Each headlight of a toy car is a 5 mm LED that has to face forward from the front end of an upright side plate. Please design what holds it; we use 4,000 a year.

The side plate is 2 mm thick and runs along the car. It has a slot, 2.25 mm wide and open at the top, whose bottom is 4 mm above the floor's top face. The plate's top edge is about 8.5 mm above the floor at the slot and nowhere higher than 15.5 mm. The floor continues under the slot on both sides of the plate. The LED's centre should be 15 to 20 mm above the floor, in line with the plate.

The LED has a 5.8 mm flange and two legs 2.54 mm apart, each in a 1.4 mm sleeve. They must pass straight back. The lamp should look like a round headlight from the front. Only its own weight and a stray finger load it.

The slot suggests a cross-lap, so the holder is a flat plate set across the side plate, laser-cut from 2 mm plywood to suit the 2.25 mm slot.

A 7 mm stem stands on the floor. From its foot a slit, 2.25 mm wide and 4 mm high, drops over the wood below the side plate's slot. Each piece then keeps the other upright while the glue sets.

On top is a 17 mm disc, which reads as a headlight. Its centre is 17.5 mm above the floor. The two sleeved legs measure 2.54 + 1.4 = 3.94 mm across, so one 4.3 mm hole passes both, and the 5.8 mm flange still lands on wood all round, where it can be glued.

CAD program (CadQuery, mm):

```python
"""Lamp holder, drawn lying flat: y is the height above the floor's top face, z the plate's thickness."""

import cadquery as cq

PLY = 2
PLAY = 0.25  # in the slit, for the beam's scatter and the sheet's thickness
LAMP_HEIGHT = 17.5
LAMP_D, LAMP_STEM, LAMP_LAP = 17, 7, 4
LAMP_HOLE = 4.3  # for the sleeved legs

holder = (
    cq.Workplane("XY")
    .rect(LAMP_STEM, LAMP_HEIGHT, centered=(True, False))
    .extrude(PLY)
    .moveTo(0, LAMP_HEIGHT)
    .circle(LAMP_D / 2)
    .extrude(PLY)
    .moveTo(0, 0)
    .rect(PLY + PLAY, 2 * LAMP_LAP)
    .cutThruAll()
    .moveTo(0, LAMP_HEIGHT)
    .circle(LAMP_HOLE / 2)
    .cutThruAll()
)

result = holder
```
